Please design the idle roller at the front end of a small flat-belt conveyor. The belt is 180 mm wide and 2 mm thick, and slides on a bed whose surface is 30 mm above the roller's axis; it must leave the bed level and stay centred without guides. The side frames are 186 mm apart inside. The roller turns on a fixed 15 mm axle with a sealed 6001 bearing (12 x 28 x 8) at each end. The inner rings slide on the axle's ends, up to shoulders 165.6 mm apart, and the assembly should have 0.4 mm of end play. The outer rings turn with the roller. Both runs of the belt together pull with about 450 N at 250 mm/s. Dry hall, two shifts, 30 rollers a year.

The bed fixes the radius at 30 mm, and the side frames allow a length of 184 with 1 mm free at each end. I turn it from thick 6061-T6 tube and anodise it with the bearing seats masked.

To keep the belt centred, the middle 92 mm is cylindrical and each end tapers by 0.3 mm on the radius. The belt climbs toward the larger diameter.

Because the outer rings turn under a steady pull, they would creep in a sliding fit. Their seats are bored to 27.98 for a press fit, with a 0.5 mm lead-in. Each seat is 9 deep, so an 8 mm bearing sits 1 mm inside the end. The seats' floors are then 166 apart, which gives the 0.4 mm of play over the axle's shoulders.

Between the seats a plain 24 mm bore leaves a 2 mm shoulder behind each ring and 4.5 mm round the axle. The wall is far thicker than 450 N needs; it costs weight, about 1.2 kg in all.

CAD program (CadQuery, mm):

```python
"""Tail roller."""

import cadquery as cq

BEARING_W = 8
PRESS_SEAT = 27.98
LEAD_IN = 0.5
DRUM_D = 60
DRUM_L = 184
TAIL_BORE = 24
CROWN = 0.3

CROWN_OUTLINE = [(DRUM_D / 2 - CROWN, -DRUM_L / 2), (DRUM_D / 2, -DRUM_L / 4), (DRUM_D / 2, DRUM_L / 4), (DRUM_D / 2 - CROWN, DRUM_L / 2)]
TAIL_SEAT = DRUM_L / 2 - BEARING_W - 1
TAIL_BORE_OUTLINE = [(PRESS_SEAT / 2 + LEAD_IN, DRUM_L / 2), (PRESS_SEAT / 2, DRUM_L / 2 - LEAD_IN), (PRESS_SEAT / 2, TAIL_SEAT), (TAIL_BORE / 2, TAIL_SEAT)]

roller = (
    cq.Workplane("XZ")
    .polyline(CROWN_OUTLINE + TAIL_BORE_OUTLINE + [(r, -z) for r, z in TAIL_BORE_OUTLINE[::-1]])
    .close()
    .revolve(360, (0, 0), (0, 1))
)

result = roller
```
